- Holds a coiled 10 mm charging lead, up to 2 kg, on the outside of a tiller's rear post.
- Also ties two slim upright tubes to that post at their top ends.
- Datum: the post's outer face, 30 mm wide, at the height where the two tubes end.
- Tubes: 12 mm across, axes 14 and 37 mm out from the datum face, both cut level.
- Room: free for 100 mm above the tubes' ends.
- Load: a snagged lead can pull down with 100 N.
- Used outdoors; people brush past it.
- 40 a year, two on each machine.

One strip does both jobs. Its lower leg runs level out from the post and lies on top of both tubes, which are welded to it from below. It then turns up and back toward the post, which leaves a space 52 mm wide and 29 mm high for the coil. The gap between lip and post is 23.5 mm: the 10 mm lead is laid in turn by turn, and the lip helps to keep the coil in on rough ground.

The strip is 20 mm wide and 3.04 mm thick. A 100 N pull at the outer leg acts 16.5 mm beyond the outer tube, which gives about 54 MPa. Laser cutting and two bends need no tooling, and tumbling takes the edges off.

CAD program (CadQuery, mm):

```python
"""Cable hook. x runs up and z out from the post; the post's face lies at z = SHEET / 2, and the tubes end at x = -SHEET / 2."""

import cadquery as cq

SHEET = 3.04

line = [(0, SHEET / 2), (0, 55), (32, 55), (32, 25)]  # middle line in XZ
radius = 3.2  # inner radius at each bend
width = 20  # along Y

(x0, foot), (_, top), (x1, _), (_, tip) = line
half = SHEET / 2

section = [
    (x0 - half, foot),
    (x0 - half, top + half),
    (x1 + half, top + half),
    (x1 + half, tip),
    (x1 - half, tip),
    (x1 - half, top - half),
    (x0 + half, top - half),
    (x0 + half, foot),
]

result = (
    cq.Workplane("XZ")
    .polyline(section)
    .close()
    .extrude(width / 2, both=True)
    .edges("|Y and >>Z[-2]")
    .fillet(radius)
    .edges("|Y and >Z")
    .fillet(radius + SHEET)
)
```
